- Closes the top of a flat electronics case and lets about 18 W of heat out without a fan.
- Datum: middle of the case's front face, level with its top flanges; x right, y back, z up.
- The case is 304.8 mm wide and 427 mm deep. M3 threads lie flush in the flanges at x = ±146.5, y = 101 and 329.6.
- A lip on the front wall, 302 mm long, reaches back to y = 5.5 with its underside at z = 1.4. It can hold the front edge down.
- Bare mains terminals lie ahead of y = 25 and behind y = 390. Those between are roofed separately.
- Cleanroom air, 10 to 40 °C; nothing may flake off. Screw heads must not catch as the case slides.
- 200 a year, without dedicated dies.

Heat must leave, but no opening may lie over the bare terminals at either end. The 59 slots therefore stay between y = 51 and 356. All are 50.8 x 3.2 mm, so one turret punch tool makes them.

The sheet is 1 mm 304, punched, folded and passivated. Its top lies at z = 1, which leaves 0.4 mm under the front lip. The front edge starts at y = 2.5 and so engages by 3 mm. A notch 302.6 mm wide clears the lip's ends.

Side and rear lips reach 4.6 mm below the flanges, with 0.3 mm clearance to the case. They stiffen the edges, and the rear one also stops the case's rear wall from leaning out. Four shallow countersinks, 6.3 mm across, take undercut M3 heads flush.

The part in CadQuery (millimetres):

```python
"""Cover."""

import cadquery as cq

SEAM = 0.2
COVER_T, COVER_W, COVER_BACK, COVER_LIP = 1, 307.4, 428.3, 5.6
COVER_FRONT, COVER_EAR, COVER_NOTCH_W, COVER_RELIEF = 2.5, 0.3, 302.6, 2.5
SLOT_L, SLOT_W, SLOT_PITCH = 50.8, 3.2, (12.7, 63.5)
VENTS = [((-122.2, 76.4), (11, 5)), ((126.3, 89), (2, 2))]  # first slot, columns and rows
COVER_SCREWS = [(x, y) for x in (-146.5, 146.5) for y in (101, 329.6)]
COVER_HOLE_D = 4.9
COVER_SINK_D = 6.3

x, top, rim = COVER_W / 2, COVER_T, COVER_T - COVER_LIP
inner, bend = top - COVER_T, 2 * COVER_T  # underside of the sheet, outside bend radius

# top and side lips
cover = (
    cq.Workplane("XZ", origin=(0, COVER_EAR, 0))
    .moveTo(x, rim)
    .lineTo(x, top - bend)
    .tangentArcPoint((-bend, bend))
    .lineTo(-x + bend, top)
    .tangentArcPoint((-bend, -bend))
    .lineTo(-x, rim)
    .lineTo(-x + COVER_T, rim)
    .lineTo(-x + COVER_T, top - bend)
    .tangentArcPoint((COVER_T, COVER_T))
    .lineTo(x - bend, inner)
    .tangentArcPoint((COVER_T, -COVER_T))
    .lineTo(x - COVER_T, rim)
    .close()
    .extrude(COVER_EAR - COVER_BACK)
)
cover = cover.cut(
    cq.Workplane(origin=(0, COVER_BACK, top)).box(COVER_W, 2 * COVER_RELIEF, 2 * COVER_RELIEF)
).cut(
    cq.Workplane().box(COVER_NOTCH_W, 2 * COVER_FRONT, COVER_T, centered=(True, True, False))
)

# rear lip
rear = (
    cq.Workplane("YZ")
    .moveTo(COVER_BACK, rim)
    .lineTo(COVER_BACK, top - bend)
    .tangentArcPoint((-bend, bend))
    .lineTo(COVER_FRONT, top)
    .lineTo(COVER_FRONT, inner)
    .lineTo(COVER_BACK - bend, inner)
    .tangentArcPoint((COVER_T, -COVER_T))
    .lineTo(COVER_BACK - COVER_T, rim)
    .close()
    .extrude(x - COVER_T - SEAM, both=True)
    .cut(
        cq.Workplane(origin=(0, 0, top))
        .pushPoints([(-x, 0), (x, 0)])
        .box(2 * COVER_RELIEF, 2 * COVER_BACK, 2 * COVER_RELIEF)
    )
)
cover = cover.union(rear)

slots = [
    (first[0] + i * SLOT_PITCH[0], first[1] + j * SLOT_PITCH[1])
    for first, count in VENTS
    for i in range(count[0])
    for j in range(count[1])
]
cover = cover.cut(cq.Workplane().pushPoints(slots).slot2D(SLOT_L, SLOT_W, 90).extrude(COVER_T))

result = (
    cover.copyWorkplane(cq.Workplane(origin=(0, 0, top)))
    .pushPoints(COVER_SCREWS)
    .cskHole(COVER_HOLE_D, COVER_SINK_D, 90)
)
```
